Thin aluminium covers on a robot's nose have to hang from level plates without any fixing showing outside. A small connecting piece does this at eight places on each robot, 1,600 a year.

- The cover is an upright 2 mm aluminium sheet, painted after this piece has been joined to it. Its outer face must stay clean.
- The plate lies square to the cover. An M4 stud, 10 mm long, stands on it 16 mm from the cover's inner face.
- At its root the stud has a weld collar 5.5 mm across and 1 mm high, and the piece must lie flat on the plate.
- The nut has a 10 mm flange.
- Allow 0.7 mm of adjustment each way to set the seams.
- Load: 40 N along the stud, when the robot's lid is lifted by its nose.

A plain angle does the job. One leg lies on the cover, the other on the plate. It is laser-cut from 2 mm 5052 and bent once. The alloy matches the cover, so the two can be spot-welded, with a broad flat electrode on the outside, and coated together.

The hole is 7 mm rather than a normal M4 clearance. It passes over the 5.5 mm weld collar, so the leg lies flat, and it leaves 0.75 mm each way for setting the seam. Since the sheet is thicker than the 1 mm collar, the nut clamps the sheet and not the collar.

The bracket is 24 mm wide, with legs of 20 and 24 mm. The 40 N acts 15 mm from the middle of the upright leg: 600 N mm on a section modulus of 16 mm³, or 38 MPa. The free corners of the level leg are rounded to 3 mm.

The part in CadQuery (millimetres):

```python
"""Stud bracket, drawn upside down: the cover's inner face is y = 0, and the plate, which is above it on the robot, is z = 0."""

import cadquery as cq

SHEET = 2  # thickness of cover and bracket, and the bracket's inner bend radius
BRACKET_W = 24
BRACKET_UP = 20
BRACKET_HOLE_AT = 16
BRACKET_RIM = 8
STUD_HOLE = 7

reach = BRACKET_HOLE_AT
hole = STUD_HOLE

bracket = (
    cq.Workplane("YZ")
    .moveTo(0, BRACKET_UP)
    .lineTo(0, 2 * SHEET)
    .tangentArcPoint((2 * SHEET, 0), relative=False)
    .lineTo(reach + BRACKET_RIM, 0)
    .lineTo(reach + BRACKET_RIM, SHEET)
    .lineTo(2 * SHEET, SHEET)
    .tangentArcPoint((SHEET, 2 * SHEET), relative=False)
    .lineTo(SHEET, BRACKET_UP)
    .close()
    .extrude(BRACKET_W / 2, both=True)
    .edges("|Z and >Y")
    .fillet(3)
    .faces("<Z")
    .workplane(origin=(0, reach, 0))
    .hole(hole, SHEET)
)

result = bracket
```
